When a tracked robot meets a step, a small wheel backs up the sloping front run of its rubber belt. The wheel is a pair of discs; this part is one disc. 160 a year.

Distances are outward from the disc's inner face.

- The belt runs 52 mm from the axle's centre and rests on the disc over 34 mm of width.
- The axle is 20 mm. At 0 the disc bears on a bearing's inner ring, 27 mm outside, and must not touch the outer ring.
- The bearing's tube has a 42 mm bore and 48 mm outside, and reaches to 4 mm. Mud should find it hard to enter there.
- A nut with a 34.5 mm flange clamps the disc. It must stay within 35 mm, measured over its 16 mm height.
- Load: 2.75 kN per disc, with grit and water.
- Low weight matters.

A light disc that resists water and grit suggests 6061-T6 aluminium, anodised. I turn the 104 × 34 mm blank with its 20 mm bore, then mill both faces hollow.

What remains is a 5 mm rim across the full width, a 5 mm web between 10 and 15 mm, and a hub. The web is 2 mm thicker next to the rim, where the belt's load turns into it. Six 10 mm holes on a 33 mm radius save a little more.

On the inner side a 26.5 mm nose, 1 mm high, touches only the bearing's 27 mm inner ring. Behind it the hub is 41 mm across and turns in the tube's 42 mm mouth. That 0.5 mm gap, packed with grease, keeps mud back. The web clears the tube's end by 6 mm.

On the outer side the 46 mm boss ends at 18 mm. The 16 mm nut then reaches 34 mm, flush with the rim, which shields it.

CAD program (OpenSCAD, mm):

```openscad
// Approach wheel.

$fn = 180;

APPROACH_D = 104;
WHEEL_W = 34;
WEB = [10, 15];
RIM = 5;
BOSS_D = 46;
BOSS_TOP = 18;
bore = 20;
count = 6;
hole = 10;
radius = 33;
RIM_STEP = [5, 2];
HUB_NOSE = [6.5, 1];  // the wheel nuts clamp the aluminium noses, and are tightened to 80 N m
HUB_GAP = 0.5;
BEARING_D = 42;  // outside of the 6004
edge = 0.5;
eps = 0.01;

// Half section of the turned disc, with a dish sunk into each side.
module half_section() {
    r = APPROACH_D / 2;
    rim = r - RIM;
    hub = BEARING_D / 2 - HUB_GAP;
    nose = (bore + HUB_NOSE[0]) / 2;

    polygon([
        // inner side
        [bore / 2 + edge, 0],
        [nose, 0],
        [nose, HUB_NOSE[1]],
        [hub, HUB_NOSE[1]],
        [hub, WEB[0]],
        [rim, WEB[0]],
        [rim, 0],
        // tread
        [r - edge, 0],
        [r, edge],
        [r, WHEEL_W - edge],
        [r - edge, WHEEL_W],
        // outer side
        [rim, WHEEL_W],
        [rim, WEB[1] + RIM_STEP[1]],
        [rim - RIM_STEP[0], WEB[1] + RIM_STEP[1]],
        [rim - RIM_STEP[0], WEB[1]],
        [BOSS_D / 2, WEB[1]],
        [BOSS_D / 2, BOSS_TOP],
        // bore
        [bore / 2, BOSS_TOP],
        [bore / 2, edge]
    ]);
}

difference() {
    rotate_extrude() half_section();
    for (k = [0 : count - 1])
        rotate([0, 0, k * 360 / count])
            translate([radius, 0, -eps])
                cylinder(d = hole, h = WHEEL_W + 2 * eps);
}
```
